A pair of levers, one on each side of a demolition machine's arm, passes a cylinder's push on to the link that tilts the tool; 500 are made a year. Each swings on a 30 mm pin, the origin, takes the cylinder on a 30 mm pin at (179, 53) and the link on a 30 mm pin at (265, 0). The cylinder pushes with up to 78 kN, shared by both. The tool's mount turns in the same plane on a pin in the arm 120 mm from the origin, with a round ear of 31 mm radius, and the lever comes down to within 4° of the line between those two pins. Stone and dust fall on it.

A straight lever would run into the mount's ear, so this one is arched. Its lower edge is hollowed to a radius of 115 mm and rises 27 mm above the line of the end pins. In the lowest position it passes the ear by about 3.5 mm.

The arch costs strength, since a force along the pin line now bends the middle. The worst comes when the cylinder pushes from fully drawn in. One lever's 39 kN from the cylinder and 41 kN from the link then leave 41.5 kN at the pivot pin, on a line that passes 89 mm from the middle of the 65 mm deep section. That section sees 41,500 x 89 / 8,450 = 437 MPa in bending and about 52 MPa direct. Together they are well past the 355 MPa at which structural steel yields, so the lever is 42CrMo4, cut from 12 mm plate that is already quenched and tempered and yields at about 750 MPa.

Round the pins 20 mm or more of metal remain. The three holes are bored after laser cutting, because the pins need a closer and smoother fit than a cut edge gives.

The part in OpenSCAD (millimetres):

```openscad
// Rocker.

$fn = 180;

PIN = 30;
ROCKER = 265;
CYLINDER4_ROD = [179, 53];
ROCKER_T = 12;
ROCKER_SIDE = [
    [0, 0, 36],
    [125, -88, -115],
    [ROCKER, 0, 35],
    [CYLINDER4_ROD.x, CYLINDER4_ROD.y, 36],
    [115, 5, 88]
];
eps = 0.01;

function polar(radius, degrees, about = [0, 0]) =
    [about.x + radius * cos(degrees), about.y + radius * sin(degrees)];

function heading(a, b) = atan2(b.y - a.y, b.x - a.x);

// The way that the tangent from one circle to the next faces.
function outward(a, b) =
    heading(a, b) - acos((a[2] - b[2]) / norm([b.x - a.x, b.y - a.y]));

// An angle brought into 0 to 360.
function wrap(degrees) = degrees - 360 * floor(degrees / 360);

// The shape inside a band drawn anticlockwise round circles [x, y, radius]; one with a negative radius presses it in.
module taut(circles) {
    n = len(circles);
    polygon([
        for (i = [0 : n - 1])
            let (
                c = circles[i],
                start = outward(circles[(i + n - 1) % n], c),
                end = outward(c, circles[(i + 1) % n]),
                sweep = c[2] > 0 ? wrap(end - start) : -wrap(start - end),
                steps = max(1, ceil(abs(sweep) * $fn / 360))
            )
            for (k = [0 : steps])
                polar(c[2], start + sweep * k / steps, c)
    ]);
}

t = ROCKER_T;
holes = [[PIN, [[0, 0], CYLINDER4_ROD, [ROCKER, 0]]]];

difference() {
    linear_extrude(t)
        taut(ROCKER_SIDE);
    for (hole = holes, spot = hole[1])
        translate([spot.x, spot.y, -eps])
            cylinder(d = hole[0], h = t + 2 * eps);
}
```
